Twelve of these go in each 400 V servo motor, 240,000 a year. Each insulates one stator tooth and carries its coil: 130 turns of wire, 0.46 over the enamel, up to 3.3 deep.

Radii are from the motor's axis, heights from the middle of the stack. The tooth is 5.6 wide and straight from radius 19.3 to 32, and the stack is 34 long, give or take 0.25. The part slides on from outside; then a yoke with flats at radius 32 closes behind it. The next coils stand at 30° on either side.

A connection board lies on top, its underside at height 22.4 and 1.2 thick. For each coil it has two holes for 1 mm pins, at radius 32.8 and 5 apart. The pins are 6.2 long and must stand 1 above the board; the coil's ends are wrapped and soldered to them.

The winding reaches 120 °C, and everything is potted later. The material must not feed a fire.

Thin insulating walls, heat from soldering and 240,000 pieces a year lead to injection moulding in PBT-GF30 V0.

The passage is 5.8 mm wide at the yoke end and opens at 0.6° toward the bore, which lets the core out. Along the stack it leaves 0.4 mm at either end, more than the stack's tolerance. The tube's walls are at least 0.8 mm thick, and 0.7 mm at the corners.

The cheeks are 0.9 mm thick in the middle and thin toward their edges, so the slides can leave the winding room. They follow the 30° pitch and leave 0.4 mm to the next bobbin. The inner cheek rises 2.8 mm over the stack, the outer one 5.4 mm, so the board rests on the outer cheeks.

A ledge behind the outer cheek reaches over the yoke, with its top at height 21.4 mm. Both pins are moulded 3 mm deep into it and end at 24.6 mm. A 1 mm slot in the cheek ahead of each pin lets the wire through.

The model, in build123d:

```python
"""Bobbin."""

import math
from build123d import *

SLOTS = 12
PITCH = 360 / SLOTS
LAYERS, SHEET = 68, 0.5  # with its varnish
STACK_L = LAYERS * SHEET  # stacked to height within 0.25, with a sheet more or less
TOOTH_W = 5.6
SHOE_AT = 19.3
YOKE_AT = 32
BOBBIN_WALL = 0.8
BOBBIN_PLAY = 0.1
BOBBIN_END_PLAY = 0.4  # at each end of the stack
BOBBIN_DRAFT = 0.6
CHEEK_GAP = 0.4
CHEEK_OVER = (2.8, 5.4)  # inner and outer cheek beyond the stack
LEDGE_T, LEDGE_W, LEDGE_H = 2.3, 8, 4.4
PIN_D, PIN_L, PIN_CHAMFER, PIN_DEPTH = 1, 6.2, 0.2, 3
PIN_R, PIN_SPAN = 32.7, 5
UP = (Align.CENTER, Align.CENTER, Align.MIN)


def lean(length, degrees):
    return length * math.tan(math.radians(degrees))


def outline(corners, plane=Plane.XZ):
    """A closed sketch through corners (u, v) or (u, v, radius); on the XZ plane it is a half section to revolve."""
    with BuildSketch(plane) as sketch:
        Polygon(*[c[:2] for c in corners], align=None)
        for u, v, radius in (c for c in corners if len(c) == 3):
            fillet(sketch.vertices().sort_by_distance((u, v, 0))[0], radius)
    return sketch.sketch


BOBBIN_FROM, BOBBIN_TO = SHOE_AT + BOBBIN_PLAY, YOKE_AT - BOBBIN_PLAY
CHEEK_T = BOBBIN_WALL + 0.1
TUBE_OVER = BOBBIN_PLAY + lean(BOBBIN_TO - BOBBIN_FROM, BOBBIN_DRAFT) + BOBBIN_WALL
LEDGE_TOP = STACK_L / 2 + LEDGE_H
SLEEVE_L = STACK_L + 2 * (BOBBIN_END_PLAY - BOBBIN_PLAY)


def half_slot(x, gap=CHEEK_GAP):
    """Half the width that a bobbin or coil may take at the radius x."""
    return lean(x, PITCH / 2) - gap / 2


def tooth_sleeve(x, over, radius):
    """The tooth's section with its end play at the radius x, grown all round."""
    with BuildSketch(Plane.YZ.offset(x)) as sketch:
        if radius:
            RectangleRounded(TOOTH_W + 2 * over, SLEEVE_L + 2 * over, radius)
        else:
            Rectangle(TOOTH_W + 2 * over, SLEEVE_L + 2 * over)
    return sketch.sketch


def make_coil_pin():
    with BuildPart() as pin:
        Cylinder(PIN_D / 2, PIN_L, align=UP)
        chamfer(pin.edges().filter_by(GeomType.CIRCLE), PIN_CHAMFER)
    return pin.part


pin = make_coil_pin()
with BuildPart() as bobbin:
    extrude(tooth_sleeve(BOBBIN_FROM, TUBE_OVER, TUBE_OVER), amount=BOBBIN_TO - BOBBIN_FROM)
    # Cheeks, thinner toward their edges
    for x, way, over in ((BOBBIN_FROM, 1, CHEEK_OVER[0]), (BOBBIN_TO, -1, CHEEK_OVER[1])):
        half = half_slot(min(x, x + way * BOBBIN_WALL))
        edge = x + way * (CHEEK_T - lean(half, BOBBIN_DRAFT))
        extrude(outline([(x, -half), (edge, -half), (x + way * CHEEK_T, 0), (edge, half), (x, half)], Plane.XY), amount=STACK_L / 2 + over, both=True)
    extrude(tooth_sleeve(BOBBIN_TO, BOBBIN_PLAY, 0), amount=BOBBIN_TO - BOBBIN_FROM, dir=(-1, 0, 0), taper=-BOBBIN_DRAFT, mode=Mode.SUBTRACT)
    # Ledge, moulded round two pins
    with Locations((BOBBIN_TO, 0, STACK_L / 2 + BOBBIN_END_PLAY)):
        Box(LEDGE_T, LEDGE_W, LEDGE_H - BOBBIN_END_PLAY, align=(Align.MIN, Align.CENTER, Align.MIN))
    with Locations((PIN_R, 0, LEDGE_TOP)), GridLocations(0, PIN_SPAN, 1, 2):
        with Locations((0, 0, -PIN_DEPTH)):
            add(pin, mode=Mode.SUBTRACT)
        Box(2 * LEDGE_T, PIN_D, CHEEK_OVER[1], align=UP, mode=Mode.SUBTRACT)

result = bobbin.part
```
